- Holds up a robot arm's top panel and conduit fitting, and anchors the cables below them.
- Datum: elbow axis and the deck round the elbow motor, z 0.
- Deck: two M4 threads at (45, ±9); usable out to 53 mm radius.
- Motor: 60 mm square on the axis, 95 high; its sockets stand out on the −y side.
- Panel: underside at z 200, with two screws at (−23, ±14.5). Two pillars share its load.
- The conduit fitting turns on the axis in a plain bush 34 mm across, which needs a seat just under the panel. Two posts at the panel screws, with 4.2 mm shanks, stop it.
- Cables need a tie point near z 112 and an M4 earth stud, clear of the moving coil over the motor.
- Load: the drag of a 25 mm conduit as the arm swings.
- 1,500 a year.

The deck's free strip lies behind the motor, while the panel and conduit sit above it. That makes a Z: foot outward, web up, head forward over the motor. Laser-cut 2 mm galvanised sheet with two bends does it in one piece and needs no coating.

The web stands at x 32, which leaves 2 mm to the motor. The foot ends at x 51 with its corners cut off, to stay inside the 53 mm deck. The overall height is 200 mm, so the head lies flat against the panel.

The strip is 40 mm wide. Round the 34 mm bush seat that leaves 3 mm on each side, which is slim; the panel screwed on top backs it up.

Two slots, 12 mm apart round z 112, take a cable tie. The earth stud is pressed in at z 85 and points away from the motor, out of the coil's way.

The part in CadQuery (millimetres):

```python
"""Harness bracket. A Z of sheet: a foot behind the elbow motor, and a head that, with the two pillars, carries the top panel and the conduit."""

import cadquery as cq

CLEARANCE = {3: 3.4, 4: 4.5, 5: 5.5, 8: 9}
EARTH_STUD = (4, 10)
SHEET = 2
SIZE_20 = {"ring_h": 20.5, "deck": 11}  # deck: the wall to its motor
STANDOFF_D = 4.2
TRAY_H = 38.5
ELBOW_BOSS_H = 9.5
ELBOW_SEAT = SIZE_20["ring_h"] - ELBOW_BOSS_H
ELBOW_DECK = ELBOW_SEAT + SIZE_20["deck"]
COVER_H = 188.5
COVER_WALL = 3
TOP_PANEL_FRONT = -112
HEAD_SCREWS = [(-23, -14.5), (-23, 14.5)]
SWIVEL_BUSH_D = 34
BRACKET_X, BRACKET_W, BRACKET_TOE, BRACKET_BEND, BRACKET_SCREWS = 32, 40, 51, 2, [(45, -9), (45, 9)]
BRACKET_H = TRAY_H + COVER_H - COVER_WALL - SHEET - ELBOW_DECK
TIE_Z, TIE_SLOT, TIE_PITCH, ARM_EARTH_AT = 112, (7, 3), 12, (0, 85)  # the earth stud stands behind the web, away from the moving coil
BRACKET_HEAD = [(-26, BRACKET_W / 2), (-28, BRACKET_W / 2 - 2)]
BRACKET_FOOT = [(BRACKET_TOE - 4, BRACKET_W / 2), (BRACKET_TOE, 11)]


def pair(dx, dy, at=(0, 0)):
    return [(at[0] + side * dx / 2, at[1] + side * dy / 2) for side in (-1, 1)]


def both_sides(half):
    return half + [(x, -y) for x, y in half[::-1] if y]


back = BRACKET_X + SHEET
bracket = (
    cq.Workplane("XZ")
    .polyline([(BRACKET_X, 0), (BRACKET_TOE, 0), (BRACKET_TOE, SHEET), (back, SHEET), (back, BRACKET_H), (TOP_PANEL_FRONT, BRACKET_H),
               (TOP_PANEL_FRONT, BRACKET_H - SHEET), (BRACKET_X, BRACKET_H - SHEET)])
    .close()
    .extrude(BRACKET_W / 2, both=True)
)
for x, z, outside in ((BRACKET_X, 0, 1), (back, SHEET, 0), (back, BRACKET_H, 1), (BRACKET_X, BRACKET_H - SHEET, 0)):
    bracket = bracket.edges("|Y").edges(cq.selectors.NearestToPointSelector((x, 0, z))).fillet(BRACKET_BEND + outside * SHEET)

edge = BRACKET_FOOT[::-1] + BRACKET_HEAD
bracket = bracket.intersect(cq.Workplane("XY").polyline(both_sides(edge)).close().extrude(BRACKET_H))

tie_slots = (
    cq.Workplane("YZ", origin=(BRACKET_X, 0, 0))
    .pushPoints(pair(0, TIE_PITCH, (0, TIE_Z)))
    .rect(*TIE_SLOT)
    .extrude(SHEET)
    .edges("|X")
    .fillet(1)
)

result = (
    bracket
    .copyWorkplane(cq.Workplane("XY", origin=(0, 0, BRACKET_H)))
    .hole(SWIVEL_BUSH_D, SHEET)
    .pushPoints(HEAD_SCREWS)
    .hole(STANDOFF_D, SHEET)
    .copyWorkplane(cq.Workplane("XY", origin=(0, 0, SHEET)))
    .pushPoints(BRACKET_SCREWS)
    .hole(CLEARANCE[4], SHEET)
    .copyWorkplane(cq.Workplane("YZ", origin=(back, 0, 0)))
    .pushPoints([ARM_EARTH_AT])
    .hole(EARTH_STUD[0], SHEET)
    .cut(tie_slots)
)
```
